Inner wall of a wheeled robot's chain case, 80 a year; x forward, z up from the floor amid the wheels. Bearings for 25 mm axles at x ±185, z 168 each hang on two M10 studs 99 apart along x, with up to 2,000 N in plane. Another M10 stud at (287, 168) takes 570 N. Rails lie behind, centred at z 114 and 222: M5 bolts at x -296, -210, -120, 40, 200, 286 low and -200, -80, 40, 200, 286 high; 5 mm dowels at x -316, -100, 306 low, 306 high. An M8 idler bolt slides at x 0, z 153–173. M4 studs: (-304, 210), (-266, 156), (-266, 170); M4 screws: (22, 200), (98, 200), (-160, 207). The chain's link is opened near (-73, 171). Belly: z 104, dropping at 35° to 72 between x -59 and 244. End walls: x -323, 313. Lid: z 233. A 30 x 4 ledge enters at x -100, top z 232; a housing wall ends at x -319, above z 224.5.

The plate joins bearings, rails and small fittings in one plane, so I cut it from 3 mm 6061-T6 sheet, with no bends. A bearing's 2,000 N on two M10 studs presses 1,000 / (10 x 3) = 33 MPa on the holes.

The lower edge follows the belly 1 mm above it, which leaves room for squeezed foam. Axle openings are 40 mm, which leaves room for a spacer round each axle. The idler's slot is 8.5 x 28: the bolt's 20 mm of travel plus its own 8.

To reach the chain's link I cut a 60 x 66 window, with M4 studs 76 apart beside it for a cover. The top edge has a notch 30.4 wide and 4 deep, so the ledge drops in flush, and a step at the rear clears the housing wall.

Stud and dowel holes are drilled after the laser, as these fits need round, straight walls. Dowel holes are 5.1.

The model, in build123d:

```python
"""Bearing plate."""

import math
from build123d import *

TYRE_R = 168
WHEELBASE = 370
AXLE_Z = TYRE_R
AXLE_X = WHEELBASE / 2
PLATE = 4
PANEL = 3
HULL_REAR = -326
HULL_FRONT = 316
HULL_LOW = 104
HULL_TOP = 232
RAIL = 20
CASE_X = (HULL_REAR + PANEL, HULL_FRONT - PANEL)  # inside the side panels' folded ends
SEAL_GAP = 1
LOW_RAIL_Z, TOP_RAIL_Z = HULL_LOW + RAIL / 2, HULL_TOP - RAIL / 2
BEARING_PLATE_X = (CASE_X[0] + 0.5, CASE_X[1] - 0.5)
REAR_CROSS_X, MID_CROSS_X, FRONT_CROSS_X = HULL_REAR + RAIL, -110, HULL_FRONT - RAIL
LOW_TIES, TOP_TIES = (REAR_CROSS_X + RAIL / 2, MID_CROSS_X - RAIL / 2, FRONT_CROSS_X - RAIL / 2), (FRONT_CROSS_X - RAIL / 2,)
LOW_DOWELS, TOP_DOWELS = (REAR_CROSS_X - RAIL / 2, MID_CROSS_X + RAIL / 2, FRONT_CROSS_X + RAIL / 2), (FRONT_CROSS_X + RAIL / 2,)
DOWEL_HOLE = 5.1
LOW_BOLTS, TOP_BOLTS = (-210, 40, 200), (-200, -80, 40, 200)
BELLY_Z, BELLY_SLOPE, BELLY_X, BELLY_BEND = 72, 35, (-105, 290), 4
BELLY_RUN = (HULL_LOW - BELLY_Z) / math.tan(math.radians(BELLY_SLOPE))
LEDGE_X = -100
LEDGE_W = 30
AXLE_D = 25
UNIT_BOLTS = 99
PITCH = 9.525
TEETH = 23
LINKS = 102
PITCH_R = PITCH / 2 / math.sin(math.pi / TEETH)
IDLER_TEETH = 13
IDLER_R = PITCH / 2 / math.sin(math.pi / IDLER_TEETH)
IDLER_TRAVEL = (-8, 12)  # down for axles 1.9 too far apart, up for wear; a whole pitch of chain in all
IDLER_SLOT = 8.5
CHAIN_COVER_AT = (-73, 171)
CHAIN_WINDOW = (60, 66)
CHAIN_COVER_HOLES = 76
WORM_DROP = 50
MOTOR_Z = AXLE_Z - WORM_DROP
ARM_REACH = 102
LEVER_LEAN = 33
LEVER_R = 54
RELEASE_X = -280
RELEASE_Z = round(MOTOR_Z + LEVER_R * math.cos(math.radians(LEVER_LEAN)))
RELEASE_H = 28
RELEASE_STUD = 14
MOUNT_X = (22, 98)
MOUNT_Z = 200
HANGER_X = -160
HANGER_Z = 207
STAY_X = -304
STAY_Z = 210
HOUSING_X = (-322, -212)
HOUSING_Z = (224.5, 287)
WALL = 3
FACE = HOUSING_X[0]
CLEAR = {3: 3.4, 4: 4.5, 5: 5.5, 6: 6.6, 8: 9, 10: 11}
CUT = Mode.SUBTRACT


def span(centre, size):
    return (centre - size / 2, centre + size / 2)


def chain_runs(angle):
    """In pitches: top run, wrap of one sprocket, half the lower run, wrap of the idler, when the idler lifts the lower run by this angle."""
    a = math.radians(angle)
    rise = (AXLE_X - (PITCH_R + IDLER_R) * math.sin(a)) / math.cos(a)
    return WHEELBASE / PITCH, TEETH * (180 + angle) / 360, rise / PITCH, IDLER_TEETH * angle / 180


def chain_slack(angle):
    top, wrap, rise, over = chain_runs(angle)
    return abs(top + 2 * wrap + 2 * rise + over - LINKS)


IDLER_ANGLE = min((k / 100 for k in range(2000)), key=chain_slack)
IDLER_Z = AXLE_Z + chain_runs(IDLER_ANGLE)[2] * PITCH * math.sin(math.radians(IDLER_ANGLE)) - (PITCH_R + IDLER_R) * math.cos(math.radians(IDLER_ANGLE))
UNIT_STUDS = [(x, AXLE_Z) for axle_x in (-AXLE_X, AXLE_X) for x in span(axle_x, UNIT_BOLTS)]
ARM_STUD = (AXLE_X + ARM_REACH, AXLE_Z)
SMALL_STUDS = [*[(x, CHAIN_COVER_AT[1]) for x in span(CHAIN_COVER_AT[0], CHAIN_COVER_HOLES)], (STAY_X, STAY_Z), *[(RELEASE_X + RELEASE_STUD, z) for z in span(RELEASE_Z, RELEASE_H / 2)]]
PLATE_DRILLS = {10: [*UNIT_STUDS, ARM_STUD], 4: SMALL_STUDS, DOWEL_HOLE: [*[(x, LOW_RAIL_Z) for x in LOW_DOWELS], *[(x, TOP_RAIL_Z) for x in TOP_DOWELS]]}


def wall_openings():
    """What side panel and bearing plate share: axles, bearing studs, rail bolts and the idler's slot."""
    with BuildSketch(Plane.XZ) as openings:
        with Locations((-AXLE_X, AXLE_Z), (AXLE_X, AXLE_Z)):
            Circle(AXLE_D / 2 + 7.5)
        with Locations(*UNIT_STUDS):
            Circle(5)
        with Locations(*[(x, LOW_RAIL_Z) for x in LOW_TIES + LOW_BOLTS], *[(x, TOP_RAIL_Z) for x in TOP_TIES + TOP_BOLTS]):
            Circle(CLEAR[5] / 2)
        with Locations((0, round(IDLER_Z) + sum(IDLER_TRAVEL) / 2)):
            Rectangle(IDLER_SLOT, IDLER_TRAVEL[1] - IDLER_TRAVEL[0] + 8)
    return openings.sketch


def belly_line(below):
    """The belly's side outline, so far under its inner face."""
    shift = below * math.tan(math.radians(BELLY_SLOPE / 2))
    return [(BELLY_X[0] - shift, HULL_LOW - below), (BELLY_X[0] + BELLY_RUN - shift, BELLY_Z - below), (BELLY_X[1] - BELLY_RUN + shift, BELLY_Z - below), (BELLY_X[1] + shift, HULL_LOW - below)]


(rear, front), low, step, under = BEARING_PLATE_X, HULL_LOW + SEAL_GAP, FACE + WALL + 0.5, HOUSING_Z[0] - 0.5
with BuildPart() as plate:
    with BuildSketch(Plane.XZ) as outline:
        Polygon((rear, low), *belly_line(-SEAL_GAP), (front, low), (front, HULL_TOP), (step, HULL_TOP), (step, under), (rear, under), align=None)
        fillet([v for v in outline.vertices() if step < v.X < front and v.Y < AXLE_Z], BELLY_BEND)
        with Locations((LEDGE_X, HULL_TOP)):
            Rectangle(LEDGE_W + 0.4, 2 * PLATE, mode=CUT)
        with Locations(*[(x, MOUNT_Z) for x in MOUNT_X], (HANGER_X, HANGER_Z)):
            Circle(CLEAR[4] / 2, mode=CUT)
        with Locations(CHAIN_COVER_AT):
            RectangleRounded(*CHAIN_WINDOW, 8, mode=CUT)
        for d, points in PLATE_DRILLS.items():
            with Locations(*points):
                Circle(d / 2, mode=CUT)
    extrude(amount=PANEL / 2, both=True)
    extrude(wall_openings(), amount=PANEL, both=True, mode=CUT)

result = plate.part
```
